Ten steel blocks, 155 mm long together, are clamped end to end by two of these parts in straight 7.2 mm holes. Lubricant pressure tries to part the joints, and to keep them shut with a margin each part must hold a steady 20 kN. At either end it carries a 1.6 mm washer and an M7 x 1 lock nut 8.5 mm high, which must be fully engaged. It also lines up the blocks during assembly; the surroundings are damp, and 4,000 are used a year.

A force of 20 kN on the 28.9 mm² of an M7 thread is 692 N/mm². Plain or class 8.8 steel, with a yield of 640, would stretch for good. I choose 42CrMo4, hardened and tempered to class 10.9, which yields at 940.

The shape is a plain 7 mm rod, cut from drawn stock and threaded at both ends. The full diameter runs through every joint, and 0.2 mm of play in the holes keeps the blocks in line. Blocks, washers and nuts add up to 175.2 mm. At 182 mm the rod stands 3.4 mm out of each nut, so the locking ring is fully engaged. Chamfers of 0.8 mm start the nuts.

Zinc plating protects it from damp. At this strength it must be baked afterwards, to drive out the hydrogen that plating leaves in the steel.

CAD program (build123d, mm):

```python
"""Tie rod."""

from build123d import *

ROD_D = 7
ROD_L = 182
ROD_END = 0.8

with BuildPart() as part:
    Cylinder(ROD_D / 2, ROD_L)
    chamfer(part.edges().filter_by(GeomType.CIRCLE), ROD_END)

result = part.part
```
